A sputtering target turns most of its power into heat. The plate behind it must carry that heat into water, and is also the wall between vacuum and air. From the target's side, z = 0, in mm:

- Target: 203.2 diameter, bonded over the whole face at z = 0.
- Cathode body: bears at z = 15 with a 190 x 3 O-ring, and holds the plate by six M6 screws on a 180 circle against 3 kN of air pressure.
- Cooling lid: a disc of 153.7 diameter and 3 thick, joined in flush with z = 15. Water enters at (0, -42) and leaves at (0, 42).
- Heat: 4 kW, mostly in a ring about 94 across.
- Water: 3 l/min at up to 4 bar. The plate should stay within 20 K of it.
- Live at RF.
- 100 a year.

Copper is the natural choice for heat, and the oxygen-free grade stands brazing and vacuum.

The water follows one long path, so no branch can stall. A 7 x 7 mm channel winds through arcs at 29, 42, 55 and 68 mm radius, on both sides of the hot ring, about 1.1 m in all. In a plain channel, 3 l/min run at 1 m/s and take up roughly 5 kW per m² and kelvin. Over 0.03 m² of wall, 4 kW need about 27 K, which is 7 K too much. The 5 mm of copper in front take 5 K more, as the heat comes in over a ring some 35 mm wide. So each arc has a rib along its middle, 3 mm thick and 6 mm high, that ends 7 mm short of the arc's ends. In two lanes 2 mm wide the water runs at 1.6 m/s and takes up roughly 8 kW per m² and kelvin, over 0.04 m²: 4 kW need 12.5 K, or about 18 K with the copper. A rib 1 mm thick would leave 22 K. The 1 mm left open under the lid joins the lanes all along, so neither can stall.

The channel leaves 5 mm of copper in front of the water. Behind it, a 154 mm recess, 3 mm deep, takes the lid. Outside the screws the face is whole for the O-ring.

The six M6 holes are blind, 12 mm deep, so they don't open into the vacuum.

I turn the disc, mill channel and threads, braze the lid in and nickel-plate the plate for its indium bond.

The model, in CadQuery:

```python
"""Backing plate. 3 l/min run at 1.6 m/s through 1.1 m of ribbed channel behind the target's race track: at 4 kW the plate stands about 18 K over the water."""

import math
import cadquery as cq


def polar(r, angle):
    return r * math.cos(math.radians(angle)), r * math.sin(math.radians(angle))


def circle_of(n, d, start=0, about=(0, 0)):
    """n places on a bolt circle."""
    return [(about[0] + u, about[1] + v) for u, v in (polar(d / 2, start + 360 * k / n) for k in range(n))]


TARGET_D = 203.2
BACKING_T = 15
BACKING_SCREWS = circle_of(6, 180)
COOLING_RINGS = (29, 42, 55, 68)
COOLING_W = 7
COOLING_RIB_T, COOLING_RIB_H, COOLING_RIB_END = 3, 6, 7  # thickness, height, distance from the arc's ends
COOLING_LID_D = 154
COOLING_LID_T = 3
WATER_PORTS = [(0, -COOLING_RINGS[1]), (0, COOLING_RINGS[1])]
COOLING_WAY = [(COOLING_RINGS[ring], a, b) for ring, a, b in ((1, -90, -250), (0, 110, -65), (1, -65, 70), (2, 70, -250), (3, 110, 450))]  # arcs from inlet to outlet: radius, from, to

lid = BACKING_T - COOLING_LID_T
starts = [polar(r, a) for r, a, _ in COOLING_WAY[1:]] + WATER_PORTS[1:]

plate = (
    cq.Workplane("XY")
    .circle(TARGET_D / 2)
    .extrude(BACKING_T)
    .faces(">Z")
    .workplane(origin=(0, 0, BACKING_T))
    .hole(COOLING_LID_D, COOLING_LID_T)
)

for (r, a, b), onward in zip(COOLING_WAY, starts):
    arc = (
        cq.Workplane("XZ")
        .moveTo(r, lid - COOLING_W / 2)
        .rect(COOLING_W, COOLING_W)
        .revolve(abs(b - a), (0, 0, 0), (0, 1, 0))
        .rotate((0, 0, 0), (0, 0, 1), min(a, b))
    )
    (u0, v0), (u1, v1) = polar(r, b), onward
    link = (
        cq.Workplane("XY", origin=((u0 + u1) / 2, (v0 + v1) / 2, lid))
        .slot2D(
            math.hypot(u1 - u0, v1 - v0) + COOLING_W,
            COOLING_W,
            math.degrees(math.atan2(v1 - v0, u1 - u0)),
        )
        .extrude(-COOLING_W)
    )
    short = math.degrees(COOLING_RIB_END / r)
    rib = (  # parts the arc into two lanes, which stay joined under the lid
        cq.Workplane("XZ")
        .moveTo(r, lid - COOLING_W + COOLING_RIB_H / 2)
        .rect(COOLING_RIB_T, COOLING_RIB_H)
        .revolve(abs(b - a) - 2 * short, (0, 0, 0), (0, 1, 0))
        .rotate((0, 0, 0), (0, 0, 1), min(a, b) + short)
    )
    plate = plate.cut(arc.cut(rib)).cut(link)

inlet = (
    cq.Workplane("XY", origin=(0, 0, lid))
    .pushPoints(WATER_PORTS[:1])
    .circle(COOLING_W / 2)
    .extrude(-COOLING_W)
)
screws = (
    cq.Workplane("XY", origin=(0, 0, BACKING_T))
    .pushPoints(BACKING_SCREWS)
    .circle(6 / 2)
    .extrude(-12)
)
result = plate.cut(inlet).cut(screws)
```
